Coolant or water that drips from the left half of a pumping unit must be caught above the base and led to a drain. Design the tray; we need 300 a year. It should hold at least 40 l.

Measure x leftwards from the unit's centreline and y back from its front face. The tray lies on level steel members 40 mm wide, centred at x = 0, 656, 934, 1,212 and 1,387. M12 bolts come down through it into them at (656, 215), (934, 215), (1,387, 400), and at x = 656 and 1,212 with y = 485 and 1,165. A drain elbow of 15 mm bore goes under it at (1,555, 160).

A neighbouring tray begins at x = 0, and the cabinet's wall leaves room to x = 1,620. Floor anchors need a clear way down in front of y = 101 and behind y = 1,549.

The tray stays wet for long spells and can't rely on paint, so it is 304 stainless, 1.5 mm thick. The members and the plant's feet carry the load.

It measures 1,590 × 1,440 mm with walls 25 mm high, and holds about 54 l. The wall height also suits the sheet: unfolded, the tray is about 1,484 mm wide and comes out of 1,500 mm stock. Walls of 35 mm would not.

The blank is laser-cut and folded up on four sides. Small corner notches let the bends form, then TIG welds close each corner from floor to rim.

Seven 13.5 mm holes pass the M12 bolts. They lie below the water line, so each needs sealant, and the bolts then clamp the tray without fixings of its own. The floor has no fall towards its 15 mm outlet, so a thin film stays behind after a leak.

CAD program (CadQuery, mm):

```python
"""Left tray. The origin is the middle of the floor's underside; x runs to the right, against the brief's x, and y to the back."""

import cadquery as cq

D = 1650
CLEAR_M12 = 13.5
SKIN = 1.5
BEND_R = 3
JOINT = 3
PRIMARY_X = -1387
NOZZLE = 150
TRAY_W, TRAY_Y, TRAY_LIP = 1590, (105, D - 105), 25
TRAY_OUTLET = (1555, 160)
OUTLET_D = 15
HX = (500, 304, 1080)
HX_NECK = 50
HX_BOLT = (278, 110)
HX_Y = (D / 2 - 340, D / 2, D / 2 + 340)
HX_REACH = NOZZLE + JOINT + HX_NECK + HX[0] / 2
HX_X = PRIMARY_X + HX_REACH
STOOL_AT = (PRIMARY_X, 400)
STAND_X = (HX_X - HX_BOLT[0], HX_X + HX_BOLT[0])
TANK_X, TANK_Y = (HX_X, STAND_X[1]), 215
FLOOR_BOLTS = [(x, y) for x in STAND_X for y in HX_Y[::2]] + [(x, TANK_Y) for x in TANK_X] + [STOOL_AT]


def folded(width, depth, t, length):
    """Sheet folded square into a channel that runs along y, its floor on z = 0."""
    low = (True, True, False)
    outside = cq.Workplane("XY").box(width, length, depth, centered=low).edges("|Y").edges("<Z").fillet(BEND_R + t)
    inside = (
        cq.Workplane("XY", origin=(0, 0, t))
        .box(width - 2 * t, length, depth, centered=low)
        .edges("|Y").edges("<Z").fillet(BEND_R)
    )
    return outside.cut(inside)


def basin(length, width, depth, t):
    """A folded tray. Its corners meet within 0.3 and are TIG-welded shut, notch and all."""
    x, y, m, notch = (length - t) / 2, (width - t) / 2, t / 2, t + BEND_R
    low = (True, True, False)
    ends = folded(length, depth, t, width - 2 * notch)
    sides = folded(width, depth, t, length - 2 * notch).rotate((0, 0, 0), (0, 0, 1), 90)
    walls = cq.Workplane("XY", origin=(0, 0, notch + 0.5))
    end_walls = walls.pushPoints([(-x, 0), (x, 0)]).box(t, 2 * (y - m - 0.2), depth - notch - 0.5, centered=low)
    side_walls = walls.pushPoints([(0, -y), (0, y)]).box(2 * (x - m - 0.2), t, depth - notch - 0.5, centered=low)
    return ends.union(sides).union(end_walls).union(side_walls)


bolts = (
    cq.Workplane("XY")
    .pushPoints([(x + TRAY_W / 2, y - D / 2) for x, y in FLOOR_BOLTS])
    .circle(CLEAR_M12 / 2)
    .extrude(SKIN)
)
outlet = (
    cq.Workplane("XY")
    .center(TRAY_W / 2 - TRAY_OUTLET[0], TRAY_OUTLET[1] - D / 2)
    .circle(OUTLET_D / 2)
    .extrude(SKIN)
)

result = basin(TRAY_W, TRAY_Y[1] - TRAY_Y[0], TRAY_LIP, SKIN).cut(bolts).cut(outlet)
```
